- The last gear of a small gearbox, which brings the motion out through the housing. Three per robot arm, 60,000 a year.
- Datum: its own axis at the housing's outer face, z = 0; inside is negative.
- Housing: polycarbonate, 1.5 mm thick, with an 8.15 mm bore.
- A fixed 2 mm steel pin supports the inner end and stops at z = -2.8.
- Driven by a glass-filled nylon pinion: 8 teeth, module 0.7, 20°, shifted out by 0.3 module, 10.5 mm away, from z = -7.9 to -2.95. Ratio 22:8.
- Below, another gear's 3.4 mm boss comes up to z = -7.7.
- Outside, different pinions plug on from z = 0.5. Their sockets are hexagons 5.1 mm across flats, 3.1 mm deep, and a 2.3 mm tapping screw on the axis holds them.
- Torque: 0.19 N m in use, 0.25 N m at overload. About 11 rpm, greased.

Gear, bearing and coupling turn together on one axis, so one acetal moulding does all three. Acetal slides on the polycarbonate housing and on the nylon pinion.

It has 22 teeth of module 0.7, shifted in to match the pinion, on a 4.8 mm face. At overload they see 0.25 N m / 7.7 mm = 32 N.

The 8 mm hub runs in the housing's wall, and a 9.4 mm shoulder behind it takes the thrust. The inner end turns on the steel pin, which thus carries the gear under its teeth.

Outside, a hexagon 5 mm across flats turns whichever pinion is fitted. The screw goes into a 1.85 mm pilot, tight because acetal is soft. This hole is narrower than the pin's bore, so a step stops the pin from moving outward.

A ring 2.4 mm deep is cored out of the underside. It evens the thickness between hub and rim, which keeps the teeth round, and it hides the gate.

CAD program (CadQuery, mm):

```python
"""Slow output gear."""

import math
import cadquery as cq

LOW_DRAFT = 0.5
SOFT_PILOT = 1.85
UNIT_WALL = 1.5
GEAR_BORE = 2.12
GEAR_PIN_L = 21.8
CENTRE_PIN_Z = -24.6
PIN_FLOAT = 0.15
MEDIUM = 0.7
SHIFT = 0.3  # pinions are shifted out and their wheels in
LAST_STAGE = {"slow": (8, 22), "fast": (14, 16)}
OUTPUT_Z = -7.7
OUTPUT_FACE = 4.8
OUTPUT_RECESS = {"slow": (3.2, 5.1, 2.4), "fast": (1.9, 3.7, 0.8)}
OUTPUT_HUB, OUTPUT_HEX, OUTPUT_STUB = 8, 5, 3.6


def sin(degrees):
    return math.sin(math.radians(degrees))


def cos(degrees):
    return math.cos(math.radians(degrees))


def tan(degrees):
    return math.tan(math.radians(degrees))


def polar(radius, angle):
    return (radius * cos(angle), radius * sin(angle))


def turned(profile):
    """A profile of (radius, z) revolved about z."""
    return cq.Workplane("XZ").polyline(profile).close().revolve(360, (0, 0), (0, 1))


def recess(inner, outer, depth, z):
    """A ring-shaped pocket from a gear's face at z."""
    return turned([(inner, z), (outer, z), (outer - 0.2, z + depth), (inner + 0.2, z + depth)])


def tooth_half_angle(module, teeth, shift, radius, backlash=0.08):
    """Half a tooth's angle at a radius; each gear is thinned by backlash x module."""
    base = module * teeth / 2 * cos(20)
    involute = lambda a: math.tan(a) - a
    pitch = (math.pi / 2 + 2 * shift * tan(20) - backlash) / teeth
    return math.degrees(pitch + involute(math.radians(20)) - involute(math.acos(min(base / radius, 1))))


def gear(module, teeth, shift, z, backlash=0.08):
    """A gear's outline at z with fully rounded roots and a tooth on +x."""
    pitch = module * teeth / 2
    root, tip = pitch + (shift - 1.25) * module, pitch + (shift + (1 if teeth > 9 else 0.9)) * module
    start = max(root + 0.6 * module, pitch * cos(20))
    middle = (start + tip) / 2
    foot, waist, crest = (tooth_half_angle(module, teeth, shift, r, backlash) for r in (start, middle, tip))
    step = 360 / teeth
    outline = cq.Workplane("XY", origin=(0, 0, z)).moveTo(*polar(start, -foot))
    for k in range(teeth):
        mid = k * step
        outline = (
            outline.threePointArc(polar(middle, mid - waist), polar(tip, mid - crest))
            .lineTo(*polar(tip, mid + crest))
            .threePointArc(polar(middle, mid + waist), polar(start, mid + foot))
            .threePointArc(polar(root, mid + step / 2), polar(start, mid + step - foot))
        )
    return outline.close()


speed = "slow"

hub_z = OUTPUT_Z + OUTPUT_FACE
output = (
    gear(MEDIUM, LAST_STAGE[speed][1], -SHIFT if speed == "slow" else 0, OUTPUT_Z)
    .extrude(OUTPUT_FACE)
    .faces(">Z").workplane()
    .circle((OUTPUT_HUB + 1.4) / 2).extrude(-UNIT_WALL - hub_z)  # thrusts on the case
    .faces(">Z").workplane()
    .circle(OUTPUT_HUB / 2).extrude(UNIT_WALL + 0.5)
    .faces(">Z").edges().chamfer(0.3)
)

# hexagonal stub with a turned lead-in
stub = (
    cq.Workplane("XY", origin=(0, 0, 0.5))
    .polygon(6, OUTPUT_HEX / cos(30))
    .extrude(OUTPUT_STUB - 0.5)
    .intersect(
        cq.Workplane("XY")
        .circle((OUTPUT_HEX + 0.9) / 2)
        .extrude(OUTPUT_STUB)
        .faces(">Z").edges().chamfer(0.6)
    )
)

# seat for the centre pin, then a drafted pilot through the stub
seat_z = CENTRE_PIN_Z + GEAR_PIN_L + 2 * PIN_FLOAT
pin_hole = turned([
    (0, OUTPUT_Z),
    (GEAR_BORE / 2 + 0.2, OUTPUT_Z),
    (GEAR_BORE / 2, OUTPUT_Z + 0.2),
    (GEAR_BORE / 2, seat_z),
    (SOFT_PILOT / 2 - (OUTPUT_STUB - seat_z) * tan(LOW_DRAFT), seat_z),
    (SOFT_PILOT / 2, OUTPUT_STUB),
    (0, OUTPUT_STUB),
])

result = output.union(stub).cut(recess(*OUTPUT_RECESS[speed], OUTPUT_Z)).cut(pin_hole)
```
